- Job: live terminal of a 230 V gear motor in a pellet stove. It joins one of the stove's wires to the motor's leads.
- Stove side: an insulated receptacle for a 6.3 x 0.8 mm tab (IEC 61210), pushed on from above.
- Holder: a glass-filled nylon block. Heights are from its well's floor. The well is 10.8 x 6.4 mm at its mouth, at +12 mm, and the live metal must stay below that. The floor is 2.5 mm thick, with a 5 x 0.8 mm slot through it.
- Below the floor: one or two AWG24 leads are soldered on. At two of the three places a capacitor's 0.8 mm leg also crosses the slot's middle at -8.2 mm. It arrives from below, already bent. A cover closes the space at -10 mm.
- Loads: allow 100 N of push or pull from the receptacle, and about 0.1 A.
- Air: up to 50 °C, dusty.
- Quantity: 180,000 a year.

The receptacle sets the size here, since 0.1 A needs far less metal. The tab is therefore flat 0.8 mm brass C260, which conducts well and blanks cleanly in a progressive die. Tin plating helps the solder to wet.

The blade is 6.3 mm wide and 8 mm long, with 1 mm corners cut off its tip to lead the receptacle on and a 1.7 mm detent hole. Its tip stands 9.5 mm above the well's floor, 2.5 mm inside the mouth.

An 8 mm shoulder rests on the floor and takes the push. The 5 mm tail is pushed through the slot, which is the same size and leaves no play, and two barbs are then staked out 1 mm each under the floor to take the pull. At 100 N they press on the nylon with 100/(2 x 1 x 0.8) = 63 MPa, and no solder joint is loaded.

The leads go through a 1.7 mm eye. The tail ends in an open fork, 0.9 mm wide, because a bent capacitor leg coming from below can slide into a fork but not into a hole. One stamping serves all three places.

The model, in CadQuery:

```python
"""Tab. Its shoulder sits on the well's floor, and two barbs are staked out under it.

Y runs up from the cover that closes the space below, so the well's floor lies at Y = 10.
"""

import cadquery as cq


def both_sides(half):
    return half + [(-x, y) for x, y in reversed(half)]


PLAY = 0.1
WELL_UNDER = 7.5
WELL_FLOOR = 10
LEG_D = 0.8
LEG_Z = 1.8
TAB_W, TAB_T, TAB_L, TAB_LEAD, DETENT_D, DETENT_AT = 6.3, 0.8, 8, 1, 1.7, 4.5  # 6.3 x 0.8 tab to IEC 61210
SHOULDER_W, SHOULDER_H, TAIL_W, TAIL_END, BARB, BARB_L, EYE_Z = 8, 1.5, 5, 1, 1, 1.5, 4.6
FORK_W, BLADE_ROOT = LEG_D + PLAY, WELL_FLOOR + SHOULDER_H


def blade(root):
    """Half the outline of a quick-connect blade that begins at that Y."""
    return [(TAB_W / 2, root), (TAB_W / 2, root + TAB_L - TAB_LEAD), (TAB_W / 2 - TAB_LEAD, root + TAB_L)]


TAB_OUTLINE = both_sides([
    (FORK_W / 2, LEG_Z + LEG_D / 2), (FORK_W / 2, TAIL_END), (TAIL_W / 2, TAIL_END),  # the fork takes a capacitor's leg
    (TAIL_W / 2, WELL_FLOOR), (SHOULDER_W / 2, WELL_FLOOR), (SHOULDER_W / 2, BLADE_ROOT), *blade(BLADE_ROOT)])
TAB_HOLES = [(0, EYE_Z), (0, BLADE_ROOT + TAB_L - DETENT_AT)]
staked = True

tab = cq.Workplane("XY").polyline(TAB_OUTLINE).close().extrude(TAB_T)
if staked:
    barbs = both_sides([(TAIL_W / 2, WELL_UNDER - BARB_L), (TAIL_W / 2 + BARB, WELL_UNDER)])
    tab = tab.union(cq.Workplane("XY").polyline(barbs).close().extrude(TAB_T))
tab = tab.cut(cq.Workplane("XY").pushPoints(TAB_HOLES).circle(DETENT_D / 2).extrude(TAB_T))

result = tab
```
